This is the block at the arm's wrist: it swings ±120° in a fork and houses the tool's roll drive. 40 a year, wiped with disinfectant.

Datum: where the bend axis (y) meets the roll axis (z, toward the tool).

On y: the bend reducer seats at y 26.5, with a Ø30 pilot and six M3 on Ø54, at 0, ±38, ±142 and 180° from x. Opposite, a 25 × 37 × 7 bearing sits from y −27.5 to −34.5, and the motor's leads enter through it. The fork's faces are at ±27.5. Keep within 50 mm of the bend axis.

On z: the roll reducer seats at z 26, flange Ø52, four M3 on Ø46, with a Ø40 neck going 10 mm in. Behind it come a frameless stator, Ø40 × 8 with 3.6 mm windings at each end, a 6 × 13 × 5 shaft bearing, and a brake, Ø32 × 14, on three M2 at Ø27. A cover that carries the encoder completes the drum from z −24, on two M3 at x ±26. The leads to the brake and the encoder must get past the shaft bearing.

Two Ø3 gauge pins zero the axes. The bend's comes through the fork's far cheek into the face at y 26.5, at x −35.5, z 0; the roll's goes into the drum's −x side at y 0, z 6.

The tool loads the bend axis with 8.4 N m.

Stator, reducer and shaft bearing must share one centre line, since the rotor runs close inside its stator. So I bore their seats from the tool side in one set-up: a single Ø40 bore takes both the stator and the reducer's neck, and the shaft bearing's seat lies at its bottom. That calls for milling from solid, in 6061, and at 40 a year a casting would save little on so small a block.

The outside is a drum of 39 mm radius about the bend axis, so it keeps the same gap to the fork at every angle. It is 53 mm wide, 1 mm short of the near cheek.

A 6 mm web crosses the middle. It holds the bearing from one side and the brake from the other, in a Ø44 pocket. A slot 7 mm wide beside the bearing lets the leads through.

The support bearing runs on a Ø25 trunnion that is part of the body. Its Ø17 bore is the cable entry and leaves a 4 mm wall. Tumbling breaks the edges before painting.

The part in FreeCAD (millimetres):

```python
"""Wrist body."""

import FreeCAD as App
import Part
from FreeCAD import Vector
from math import cos, radians, sin


def ring(circle, count, start=0):
    return polar(circle, [start + 360 * k / count for k in range(count)])


def polar(circle, angles):
    return [(circle / 2 * cos(radians(a)), circle / 2 * sin(radians(a))) for a in angles]


def top(z):
    return App.Placement(Vector(0, 0, z), App.Rotation())


def under(z):
    """Looks down from height z; its y runs against the piece's."""
    return App.Placement(Vector(0, 0, z), App.Rotation(Vector(1, 0, 0), 180))


def near(y):
    """Looks toward -y; spots are (x, z)."""
    return App.Placement(Vector(0, y, 0), App.Rotation(Vector(1, 0, 0), 90))


def far(y):
    """Looks toward +y; spots are (x, -z)."""
    return App.Placement(Vector(0, y, 0), App.Rotation(Vector(1, 0, 0), -90))


def front(x):
    """Looks toward -x; spots are (z, y)."""
    return App.Placement(Vector(x, 0, 0), App.Rotation(Vector(0, 1, 0), -90))


PITCH = {2: 0.4, 3: 0.5, 4: 0.7, 5: 0.8, 6: 1, 8: 1.25, 10: 1.5, 12: 1.75, 16: 2}
LEAD = 0.5  # lead-in chamfer of seats and spigots
NIP = 0.015
ZERO_PIN, ZERO_DEPTH = 3, 5  # gauge pins in reamed holes zero the bend and the roll
FORK_HALF = 27.5
CHEEK_R = 39
CHEEK_CUP = 64
FLAT_PILOT = 30
DRUM_R, DRUM_HALF, DRUM_FACES = 39, 26.5, (-24, 26)
CHEEK_ZERO = (CHEEK_CUP / 2 + CHEEK_R) / 2  # the pin goes on into the wrist body
TRUNNION_D, TRUNNION_BORE, BEARING_6805, BEARING_686 = 25, 17, (25, 28.8, 37, 7), (6, 8.2, 13, 5)
STATOR_D = 40
STATOR_Z = 2
WEB = (-9, -3)
BRAKE_ROOM = 44
# Holes: plane, spots, diameter, depth, kind
MINI_THREADS = (top(DRUM_FACES[1]), ring(46, 4, 45), 3, 7, "tap")
FLAT_THREADS = (far(DRUM_HALF), polar(54, (0, 38, 142, 180, 218, 322)), 3, 6, "tap")
BRAKE_THREADS = (under(WEB[0]), ring(27, 3), 2, WEB[1] - WEB[0], "tap through")
LEAD_SLOT = (4, -18.5, 7)
TAIL_THREADS = (under(DRUM_FACES[0]), [(-26, 0), (26, 0)], 3, 5.5, "tap")
DRUM_ZERO = (far(DRUM_HALF), [(-CHEEK_ZERO, 0)], ZERO_PIN, ZERO_DEPTH, "ream")
NOSE_ZERO = (front(-DRUM_R), [(6, 0)], ZERO_PIN, ZERO_DEPTH + 1, "ream")  # a gauge on the tool's flange is pinned here to zero the roll


def disc(d, z0, z1, at=(0, 0)):
    return Part.makeCylinder(d / 2, z1 - z0, Vector(at[0], at[1], z0))


def placed(shape, on):
    return shape.transformed(on.toMatrix())


def seat(d, depth, on, lead=LEAD):
    """A bore from the plane, with its lead-in."""
    mouth = Part.makeCone(d / 2, d / 2 + lead, lead, Vector(0, 0, -lead))
    return placed(disc(d, -depth, -lead).fuse(mouth), on)


def core_hole(d, depth):
    """Diameter and depth of the drill under a thread."""
    pitch = PITCH[d]
    return round((d - pitch) * 10 + 0.01) / 10, depth + 2 * pitch


def drill(on, spots, d, depth, kind="drill"):
    """Like holes that start on a plane and run against its normal."""
    lift = 0.01
    holes = []
    for at in spots:
        hole = disc(d, -depth, lift, at)
        if kind == "tap":
            core_d, core_depth = core_hole(d, depth)
            hole = hole.fuse(disc(core_d, -core_depth, -depth, at))
        holes.append(placed(hole, on))
    return holes


def drum():
    """A round along the bend axis, with flats below and above."""
    (z0, x0), (z1, x1) = [(z, (DRUM_R**2 - z**2) ** 0.5) for z in DRUM_FACES]
    y = -DRUM_HALF
    a, b = Vector(-x0, y, z0), Vector(x0, y, z0)
    c, d = Vector(x1, y, z1), Vector(-x1, y, z1)
    wire = Part.Wire([
        Part.LineSegment(a, b).toShape(),
        Part.Arc(b, Vector(DRUM_R, y, 0), c).toShape(),
        Part.LineSegment(c, d).toShape(),
        Part.Arc(d, Vector(-DRUM_R, y, 0), a).toShape(),
    ])
    return Part.Face(wire).extrude(Vector(0, 2 * DRUM_HALF, 0))


def trunnion():
    end = FORK_HALF + BEARING_6805[3]
    collar = disc(TRUNNION_D + 3, DRUM_HALF, FORK_HALF)
    journal = disc(TRUNNION_D, FORK_HALF, end - LEAD)
    tip = Part.makeCone(TRUNNION_D / 2, TRUNNION_D / 2 - LEAD, LEAD, Vector(0, 0, end - LEAD))
    return placed(collar.fuse(journal).fuse(tip), near(0))


def lead_slot(z0, z1):
    """Lets the brake's and the encoder's leads, with their plug, through the web."""
    half, y, width = LEAD_SLOT
    r = width / 2
    a, b = Vector(-half, y - r, z0), Vector(half, y - r, z0)
    c, d = Vector(half, y + r, z0), Vector(-half, y + r, z0)
    wire = Part.Wire([
        Part.LineSegment(a, b).toShape(),
        Part.Arc(b, Vector(half + r, y, z0), c).toShape(),
        Part.LineSegment(c, d).toShape(),
        Part.Arc(d, Vector(-half - r, y, z0), a).toShape(),
    ])
    return Part.Face(wire).extrude(Vector(0, 0, z1 - z0))


back, face = DRUM_FACES
part = drum().fuse(trunnion()).removeSplitter()
part = part.cut(seat(STATOR_D, face - STATOR_Z, top(face)))
part = part.cut(disc(STATOR_D - 2, WEB[1], face))
part = part.cut(seat(BEARING_686[2] - NIP, BEARING_686[3], top(WEB[1]), lead=0.3))
part = part.cut(disc(BEARING_686[2] - 3, back, face))
part = part.cut(seat(BRAKE_ROOM, WEB[0] - back, under(back)))
part = part.cut(placed(disc(TRUNNION_BORE, 14, 40), near(0)))
part = part.cut(seat(FLAT_PILOT, 2, far(DRUM_HALF)))
part = part.cut(lead_slot(back, WEB[1]))
for holes in (MINI_THREADS, FLAT_THREADS, BRAKE_THREADS, TAIL_THREADS, DRUM_ZERO, NOSE_ZERO):
    part = part.cut(drill(*holes))

result = part.removeSplitter()
Part.show(result)
```
